A hand lever on a hydraulic valve turns on one pin and pushes the valve's spool with another. Both should be the same part.

Requirements:
- It passes through a forked block 20 mm wide, with reamed 5 mm holes in two cheeks 3.75 mm thick and a 12.5 mm gap between them.
- In the gap it carries either a fixed lug 12 mm wide with a 5 mm hole, or the spool's nose, 12 mm wide with a 5.1 mm slot.
- The worst load is 2.75 kN across the middle, when someone leans on the lever.
- The joint swings about 19° each way, is greased once, and lives outdoors.
- It must stay in place by itself and come out for service without damage.
- 6,000 a year, two per valve.

Shear is mild: 2.75 kN over two sections of 4.97 mm is 71 MPa. Bending decides the material. With the load spread over the lug and the support over the cheeks, the middle sees 7.0 N·m on 12 mm³, about 580 MPa. Soft C45 would yield, so the pin is hardened to 50 HRC, which also helps against wear in the slot.

It is turned from drawn bar, then ground centreless to 4.97 mm, 0.03 mm under its holes, and blackened.

The pin is 25 mm long. Each end has a groove 4 mm in diameter and 0.75 mm wide for a standard E-clip. The grooves start 10.25 mm from the middle, just outside the block, so they weaken no loaded section. Clips come off with a screwdriver. Both ends are alike, with 0.4 mm chamfers, so the pin can go in either way round.

CAD program (CadQuery, mm):

```python
"""Lever pin."""

import cadquery as cq

BLOCK_W = 20
PIN_D = 5
PIN_PLAY = 0.03
PIN_L = 25
CLIP_BORE = 4
CLIP_T = 0.7
CLIP_Y, CLIP_GROOVE = BLOCK_W / 2 + 0.25, CLIP_T + 0.05

pin = (
    cq.Workplane("XY")
    .cylinder(PIN_L, (PIN_D - PIN_PLAY) / 2)
    .edges("%CIRCLE")
    .chamfer(0.4)
)

groove_z = CLIP_Y + CLIP_GROOVE / 2
grooves = (
    cq.Workplane("XZ")
    .pushPoints([(PIN_D / 2, -groove_z), (PIN_D / 2, groove_z)])
    .rect(PIN_D - CLIP_BORE, CLIP_GROOVE)  # grooves to DIN 6799
    .revolve(360, (0, 0, 0), (0, 1, 0))
)

result = pin.cut(grooves)
```
